Tubular heaters run beside the sheet-metal wall of an oven duct, and their sheaths can reach 700 °C. This part keeps their glow off the wall. Datum: the wall's outer face (x 0), its front edge (y 0) and the heaters' mid-height (z 0); mm.

- The hot lengths of the heater tubes fill x 21 to 33, z -120 to 120, y 153 to 669.
- The wall is 1 mm stainless and ends at y 676. Its gas slots end at y 140.
- Three brackets that carry the heaters' free ends are welded to the part at y 250. The lowest reaches down to z -140. Each bears about 4 N.
- A second shield encloses the heaters, with its inner faces at z ±160.
- Nitrogen flows rearward and must cool both faces.
- It stays with the wall when that is taken out for cleaning. 240 a year.

A single sheet against the wall would simply pass the heat on, so the shield stands off and lets gas run behind it. It is a shallow hat section: the crown's outer face is 10 mm from the wall, and both ends are open. That leaves a channel 9.2 mm deep behind it and 11 mm of room to the heaters.

The crown is 290 mm high. It covers the tubes with 25 mm to spare above and below, and leaves flat metal for the lowest bracket at z -140. Feet of 12 mm bring the whole to 314 mm, inside the second shield. It runs from y 150, just behind the gas slots, to the wall's end.

Bright annealed 304, 0.8 mm thick, reflects much of the radiation and needs no coating. It is laser-cut, folded and welded to the wall by its feet.

The part in CadQuery (millimetres):

```python
"""Heat shield.

x and z are the brief's; y 0 is the middle of the shield's length, at the brief's y 413.
HEAT_SHIELD_Y counts from the oven's front, 150 ahead of the wall's front edge; only its length is used here.
"""

import cadquery as cq

HEAT_SHIELD_T, HEAT_SHIELD_Y, HEAT_SHIELD = 0.8, (300, 826), (290, 10, 12)  # between heaters and duct wall: height, stand-off, feet


def extent(ends):
    return ends[1] - ends[0]


size = HEAT_SHIELD
t = HEAT_SHIELD_T

high, out, foot = size
face_side = [(t, high / 2 + foot), (t, high / 2), (out, high / 2)]
far_side = [(out - t, high / 2 - t), (0, high / 2 - t), (0, high / 2 + foot)]
half = far_side + face_side
sheet = (
    cq.Workplane("XZ")
    .polyline([*half, *[(x, -z) for x, z in half[::-1]]])
    .close()
    .extrude(extent(HEAT_SHIELD_Y) / 2, both=True)
)

# bends: radius t inside, 2 * t outside
bends = [
    (t, high / 2, t),
    (out - t, high / 2 - t, t),
    (0, high / 2 - t, 2 * t),
    (out, high / 2, 2 * t),
]
for x, z, radius in bends:
    for corner in [(x, 0, z), (x, 0, -z)]:
        sheet = sheet.edges("|Y").edges(cq.selectors.NearestToPointSelector(corner)).fillet(radius)

result = sheet
```
